Design the larger gear of a two-gear shaft in a robot servo; 1,000 a year.

- It is driven by a 12-tooth pinion of module 0.7, 20° pressure angle and profile shift +0.3. The ratio is 3:1 and the axes are 16.8 mm apart.
- It sits on a hardened stub 6 mm long, with 12 shortened teeth of module 0.8, profile shift +0.3, ground to 10.72 mm over the tips. Full-height teeth below the stub form a step.
- It passes 6.95 N·m to the stub at stall, in both directions, without play.
- An output shaft's 17 mm collar stands 22.4 mm from its axis.
- Another wheel turns 6.5 mm above the step, and end play can close that gap by 0.2 mm.
- It runs in grease.

A 3:1 ratio from 12 teeth makes 36. With a shift of −0.3 to suit the pinion, the wheel is 26.2 mm over its tips and clears the 17 mm collar by 0.8 mm.

The tooth force is 6.95 / 0.0126 = 550 N. The face is 6 mm wide, the whole stub, which leaves 0.5 mm under the next wheel, or 0.3 at the worst end play.

For the torque, the hole is broached with the stub's own tooth form. It is 10.70 mm at the tips, so it sits 0.02 mm tight on the ground diameter, which centres it. The flanks have 0.03 mm of room, because they move in the quench and aren't ground; retaining compound fills that gap and takes out the play. A countersink of 10.82 mm leads the stub in.

Like its pinion it is hobbed and case-hardened, in 16MnCr5, and both faces are ground.

CAD program (CadQuery, mm):

```python
"""Fourth wheel."""

import math
import cadquery as cq


def polar(radius, angle):
    return (radius * math.cos(math.radians(angle)), radius * math.sin(math.radians(angle)))


PRESS = 0.02
SLIP = 0.03
# module, pinion, wheel
MESHES = [(0.4, 14, 46), (0.4, 13, 48), (0.5, 12, 46), (0.7, 12, 36), (0.8, 12, 44)]
PRESSURE_ANGLE = 20
SHIFT = 0.3  # profile shift: plus on pinions, minus on wheels
THINNING = 0.016  # of each tooth; with the journals' play, the backlash adds up to 0.36 degrees at the horn
WHEEL_W = {1: 3, 2: 2.5, 3: 3.5, 4: 6}
STUB_ADDENDUM, SPLINE_DEDENDUM = 0.7, 0.25  # of the stub and of the wheel's hole, from the pitch circle, in modules
WHEEL_MOUTH = 0.1  # by which the countersink of a wheel's hole is wider than the stub


def tip_d(module, teeth, shift):
    return module * (teeth + 2 + 2 * shift)


def root_d(module, teeth, shift):
    return module * (teeth - 2.5 + 2 * shift)


def stub_d(gear):
    module, pinion, _ = MESHES[gear]
    return round(module * (pinion + 2 * STUB_ADDENDUM), 2)


def spline_bore_d(gear):
    module, pinion, _ = MESHES[gear]
    return round(module * (pinion - 2 * SPLINE_DEDENDUM), 1)


def half_tooth(module, teeth, shift, thinning, radius):
    """Half the angle that an involute tooth takes at that radius."""
    pressure = math.radians(PRESSURE_ANGLE)
    roll = math.acos(min(1, module * teeth / 2 * math.cos(pressure) / radius))
    at_pitch = (math.pi / 2 + 2 * shift * math.tan(pressure) - thinning / module) / teeth
    return math.degrees(at_pitch + math.tan(pressure) - pressure - math.tan(roll) + roll)


def toothed(module, teeth, shift, inner_d=None, outer_d=None, thinning=THINNING):
    """An involute outline with a tooth on +x, between the root and tip circles or two others."""
    inner, outer = (inner_d or root_d(module, teeth, shift)) / 2, (outer_d or tip_d(module, teeth, shift)) / 2
    start = max(inner, module * teeth / 2 * math.cos(math.radians(PRESSURE_ANGLE)))
    radii = [start + (outer - start) * f for f in (0, 0.12, 0.35, 0.65, 1)]
    flank = [(r, half_tooth(module, teeth, shift, thinning, r)) for r in radii]
    foot, step = flank[0][1], 360 / teeth
    outline = cq.Workplane("XY").moveTo(*polar(inner, -foot))
    for k in range(teeth):
        turn = k * step
        rise = [polar(r, turn - half) for r, half in flank]
        fall = [polar(r, turn + half) for r, half in reversed(flank)]
        if start > inner:
            outline = outline.lineTo(*rise[0])
        outline = (
            outline.threePointArc(rise[1], rise[2])
            .threePointArc(rise[3], rise[4])
            .threePointArc(polar(outer, turn), fall[0])
            .threePointArc(fall[1], fall[2])
            .threePointArc(fall[3], fall[4])
        )
        if start > inner:
            outline = outline.lineTo(*polar(inner, turn + foot))
        outline = outline.threePointArc(polar(inner, turn + step / 2), polar(inner, turn + step - foot))
    return outline.close()


def wheel_hole(gear):
    """Tight on the stub's ground tips; the flanks have room for the quench, which retaining compound fills."""
    module, pinion, _ = MESHES[gear]
    return toothed(module, pinion, SHIFT, spline_bore_d(gear), stub_d(gear) - PRESS, THINNING - SLIP)


def countersink(mouth):
    """A 90 degree cone from z = 0 upward."""
    return (
        cq.Workplane("XZ")
        .polyline([(0, 0), (mouth / 2, 0), (0, mouth / 2)])
        .close()
        .revolve(360, (0, 0), (0, 1))
    )


gear = 4

module, _, wheel = MESHES[gear - 1]
width = WHEEL_W[gear]

result = (
    toothed(module, wheel, -SHIFT)
    .extrude(width)
    .cut(wheel_hole(gear).extrude(width))
    .cut(countersink(stub_d(gear) + WHEEL_MOUTH))
)
```
